The wrist-yaw module of a desktop arm stands upright with its back exposed, right where users grab it. Cover the back and protect the two plugs at its sides.

Datum: module axis, z = 0 on its back, +z away from it. The module is 57 across and stands on a shelf at z = -47. Its back has four M3 threads on a 38 circle, at 45° to the axes, with 5 mm of thread free. The plugs stick out along +y and -y just below the back, 13.6 wide, to 34.5 from the axis.

From each plug a lead runs down along the drum: 5 mm thick at +y, 6.5 at -y. The -y lead goes on as a free loop to a joint that swings ±90°, so it must be held here and not by its plug. 300 a year, indoors.

A disc with two hanging guards does all three jobs, given a rubber strip behind the lead: it covers the back, shields the plugs and holds the lead. The guards are thin, deep and closed on three sides, so I have it sintered in PA12, with no mould to pay for at 300 a year.

The disc is 4.5 thick. Its four screw heads sink 2.5 and leave 2 mm of nylon beneath. It has a 26 mm central opening and two blind curved recesses.

Each guard is 20 wide with 1.5 mm walls, which leaves 17 for the 13.6 mm plug. The outer wall's inside stands 35.5 from the axis, 1 mm beyond the plug. The guards reach down to z = -30.5, well past the plugs and clear of the shelf. The bevel at their foot is only 0.5 mm, which leaves 1 mm of the 1.5 mm outer wall there. A 3 mm bevel would be wider than that wall, which would run out to a knife edge at z = -29, beside the moving lead.

Inside the -y guard a rib comes to 34.7 from the axis. The lead needs 28.5 + 6.5 = 35, so the rib nips it by 0.3 against the drum. That alone isn't sure to hold: sintering strays by about 0.3 and the 3.4 mm screw holes let the cap shift by 0.2, which can leave the lead 0.2 loose and the loop working the plug. The rib can't come further in, as it has to slide past the plug at 34.5. So a self-adhesive rubber strip, 0.5 mm thick and 10 wide, goes on the drum behind the lead, from z = -17 to -28. It has to lie between the guard's side walls, which pass only 0.3 from the drum. The nip is then 0.8, and 0.3 at worst.

The model, in FreeCAD, without the rubber strip:

```python
"""Wrist cap."""

import math
import FreeCAD as App
import Part
from FreeCAD import Vector

LEAD = 0.5  # lead-in on bores and spigots
M3_CLEAR, M3_BORE = 3.4, 6  # ISO 4762 heads
REAR_PCD = 38
WRIST_D = 57
NIP = 0.3
WRIST_CAP_THICK, WRIST_CAP_HOLE, WRIST_CAP_SLOT = 4.5, 26, (21, 9, 26)  # slot: radius of its middle, width, length; its outer corners are drawn in by 1.5 each way
GUARD_WIDTH, GUARD_OUT, GUARD_LENGTH, GUARD_WALL = 20, 37, 35, 1.5
WRIST_LEAD_D = 6.5


def polar(r, angle):
    return r * math.cos(math.radians(angle)), r * math.sin(math.radians(angle))


def circle_of(d, count, first=0):
    return [polar(d / 2, first + k * 360 / count) for k in range(count)]


REAR_HOLES = circle_of(REAR_PCD, 4, 45)


def outline(z, *nodes):
    """A face at height z through rounded corners (x, y, radius)."""
    corners = [Vector(x, y, z) for x, y, r in nodes]
    starts, ends, arcs = [], [], []
    for k, corner in enumerate(corners):
        r = nodes[k][2]
        back = (corners[k - 1] - corner).normalize()
        ahead = (corners[(k + 1) % len(corners)] - corner).normalize()
        half = back.getAngle(ahead) / 2
        start = corner + back * (r / math.tan(half))
        end = corner + ahead * (r / math.tan(half))
        middle = corner + (back + ahead).normalize() * (r / math.sin(half) - r)
        starts.append(start)
        ends.append(end)
        arcs.append(Part.Arc(start, middle, end).toShape())
    edges = []
    for k, arc in enumerate(arcs):
        edges += [arc, Part.LineSegment(ends[k], starts[(k + 1) % len(starts)]).toShape()]
    return Part.Face(Part.Wire(edges))


def prism(points, width):
    """Extrudes a profile of (y, z) points along x, centred on x = 0."""
    corners = [Vector(-width / 2, y, z) for y, z in points]
    return Part.Face(Part.makePolygon(corners + corners[:1])).extrude(Vector(width, 0, 0))


def make_wrist_cap():
    """From z = 0 on the module's back: the cap with its two cable guards."""
    top, drum = WRIST_CAP_THICK, WRIST_D / 2
    radius, width, span = WRIST_CAP_SLOT
    bottom = top - GUARD_LENGTH
    guard = [(GUARD_OUT - 6, top), (GUARD_OUT, top - 7), (GUARD_OUT, bottom + 0.5), (GUARD_OUT - 0.5, bottom)]  # the foot's bevel leaves 1 mm of wall
    way = [(GUARD_OUT - 4.5, 0), (GUARD_OUT - GUARD_WALL, -2.7), (GUARD_OUT - GUARD_WALL, bottom)]
    inside = GUARD_WIDTH - 2 * GUARD_WALL
    guards = prism(guard + [(-y, z) for y, z in guard[::-1]], GUARD_WIDTH)
    guards = guards.cut(prism(way + [(-y, z) for y, z in way[::-1]], inside))
    guards = guards.cut(Part.makeCylinder(drum + 0.3, GUARD_LENGTH, Vector(0, 0, -GUARD_LENGTH)))
    grip, wall = NIP - drum - WRIST_LEAD_D, GUARD_WALL - GUARD_OUT  # a rib in the -y guard nips the lead on the drum; a 0.5 mm rubber strip behind the lead adds to the nip
    rib = prism([(wall, bottom + 3), (grip, bottom + 6), (grip, bottom + 12), (wall, bottom + 13)], inside)
    guards = guards.fuse(rib).removeSplitter()

    # the flanks run from (15, 24), just inside the drum's circle, to the guards' corners
    gx, gy = GUARD_WIDTH / 2, GUARD_OUT - 6
    dx, dy = gx - 15, gy - 24
    a, b, c = dx**2 + dy**2, 15 * dx + 24 * dy, 15**2 + 24**2 - drum**2
    t = (-b + math.sqrt(b**2 - a * c)) / a
    x, y = 15 + t * dx, 24 + t * dy
    right = Part.Arc(Vector(x, -y, 0), Vector(drum, 0, 0), Vector(x, y, 0)).toShape()
    back = Part.makePolygon([Vector(x, y, 0), Vector(gx, gy, 0), Vector(-gx, gy, 0), Vector(-x, y, 0)])
    left = Part.Arc(Vector(-x, y, 0), Vector(-drum, 0, 0), Vector(-x, -y, 0)).toShape()
    front = Part.makePolygon([Vector(-x, -y, 0), Vector(-gx, -gy, 0), Vector(gx, -gy, 0), Vector(x, -y, 0)])
    profile = Part.Wire([right] + back.Edges + [left] + front.Edges)
    cap = Part.Face(profile).extrude(Vector(0, 0, top))
    cap = cap.makeChamfer(1, [e for e in cap.Edges if e.CenterOfMass.z > top - 0.01])
    cap = cap.fuse(guards).removeSplitter()

    hole = WRIST_CAP_HOLE / 2
    cuts = [
        Part.makeCylinder(hole, top),
        Part.makeCone(hole, hole + LEAD, LEAD, Vector(0, 0, top - LEAD)),
    ]
    slot = outline(
        1.2,
        (radius - width / 2, -6.5, 2.5),
        (radius + width / 2 - 1.5, -span / 2 + 1.5, 3),
        (radius + width / 2 + 1, 0, 20),
        (radius + width / 2 - 1.5, span / 2 - 1.5, 3),
        (radius - width / 2, 6.5, 2.5),
    ).extrude(Vector(0, 0, top - 1.2))
    for middle in (0, 180):
        cuts.append(slot.rotated(Vector(0, 0, 0), Vector(0, 0, 1), middle))
    seat = top - 2.5
    for px, py in REAR_HOLES:
        cuts.append(Part.makeCylinder(M3_CLEAR / 2, top, Vector(px, py, seat - top)))
        cuts.append(Part.makeCylinder(M3_BORE / 2, 2.5, Vector(px, py, seat)))
    for tool in cuts:
        cap = cap.cut(tool)
    return cap.removeSplitter()


result = make_wrist_cap()
Part.show(result)
```
